When a pool cleaner is lifted out, water leaves through its rear wall past a rubber flap. This part covers that outlet and holds the flap.

Datum: on the wall's outer face, midway across the outlet and 3.5 below its centre; x across, y up, z outward, mm.

- The wall has five slots, 22 wide, at 28 pitch, from y -7 to 14.
- Screws of 2.9 come through the wall from inside at x ±87, y 20, and stand out of it by 6.5.
- The flap is 150 x 40 and 1.5 thick. It hangs against the wall from three 3.2 holes at x -60, 0 and 60, y 22.5, which are 5 below its upper edge, and must swing outward freely.
- Room: x ±105, up to y 38, since the lid's hinges swing down to y 38.6 as it opens, and z 20, so that the tracks still meet a pool wall first.
- Fingers and leaves stay out; water passes.
- Full sun, chlorinated water; 40,000 a year.

The flap sets the depth. A shallow box 10 mm high with a 2.2 mm front wall is 7.8 mm deep inside, so the 1.5 mm flap can swing out by 6.3 mm. It uses half the room allowed.

Three pegs carry the flap. Each is 3.6 mm thick for the first 1.5 mm, so the rubber's 3.2 mm holes grip it while the grille is carried to the shell. Behind that the peg steps up to 4.4 mm or more, which traps the flap's upper edge against the wall once the screws are in. The flap needs no fastening of its own. Its upper edge lies at y 27.5. With the outline's top at y 30, the sloping top wall would come down to the same height at the flap's outer face, and the rubber would have no play there. So the top lies at y 31, which leaves 1 mm.

The front is pierced by flat hexagonal cells, 11.6 x 6 mm, which pass water but not fingers.

Two bosses take the screws from inside, so none shows. The sides slope by 12 degrees, which sheds knocks and releases the part easily. It is injection moulded in ASA for the sun, and the two mould halves meet in the cells, without slides. The cells' walls have 1 degree of draft, widening to the front, since with straight walls the part could hang on the pins that form them.

CAD program (CadQuery, mm):

```python
"""Rear grille. Lies on the rear wall at z = 0; its pegs carry the drain flap."""

import cadquery as cq

GRILLE_HALF = [(80, -30, 8), (102, 16, 6), (97, 31, 5)]  # the top wall clears the flap's upper edge by 1
GRILLE_HIGH, GRILLE_WALL, GRILLE_PEG, GRILLE_SCREWS = 10, 2.2, 22.5, [(x, 20) for x in (-87, 87)]
DRAFT = 0.6
FLAP_THICK = 1.5
PEG_X = (-60, 0, 60)
PEG_D = 3.6
PILOT, BOSS = 2.3, 6.4  # thread-forming screws


def both(half):
    """A whole outline from its half on +u."""
    return [*half, *((-p[0], *p[1:]) for p in reversed(half))]


def grille_cells():
    """They widen to the front, where the mould's pins draw out."""
    cell = [(5.8, 0), (3.4, 3), (-3.4, 3), (-5.8, 0), (-3.4, -3), (3.4, -3)]
    spots = [(11.2 * i, 8 * j + 4 * (i % 2)) for i in range(-7, 8) for j in range(-3, 3)]
    spots = [(x, y) for x, y in spots if -22 < y < 21 and abs(x) < 78 + min(y, 0) * 0.45]
    pin = cq.Workplane("XY").workplane(offset=11).polyline(cell).close().extrude(-6, taper=1).val()
    return cq.Workplane("XY").pushPoints(spots).eachpoint(lambda loc: pin.moved(loc))


corners = [(x, y) for x, y, r in both(GRILLE_HALF)]
low_r, side_r, top_r = [r for x, y, r in GRILLE_HALF]
outline = (
    cq.Sketch()
    .polygon([*corners, corners[0]])
    .vertices("<Y")
    .fillet(low_r)
    .reset()
    .vertices(">Y")
    .fillet(top_r)
    .reset()
    .vertices("<X or >X")
    .fillet(side_r)
    .reset()
)

grille = (
    cq.Workplane("XY")
    .placeSketch(outline)
    .extrude(GRILLE_HIGH, taper=12)
    .faces("<Z")
    .wires()
    .toPending()
    .offset2D(-GRILLE_WALL)
    .extrude(GRILLE_HIGH - GRILLE_WALL, combine="cut", taper=12)
)
grille = grille.cut(grille_cells())

screws = cq.Workplane("XY").pushPoints(GRILLE_SCREWS)
grille = grille.union(screws.circle(BOSS / 2).extrude(GRILLE_HIGH - 1, taper=-DRAFT))

screws = cq.Workplane("XY").pushPoints(GRILLE_SCREWS)
grille = grille.cut(screws.circle((PILOT + 0.1) / 2).extrude(GRILLE_HIGH - 2, taper=DRAFT))

pegs = [(x, GRILLE_PEG) for x in PEG_X]
grille = grille.union(
    cq.Workplane("XY")
    .workplane(offset=FLAP_THICK)
    .pushPoints(pegs)
    .circle((PEG_D + 0.8) / 2)
    .extrude(GRILLE_HIGH - 1 - FLAP_THICK, taper=-DRAFT)
)
grille = grille.union(cq.Workplane("XY").pushPoints(pegs).circle(PEG_D / 2).extrude(FLAP_THICK))

result = grille
```
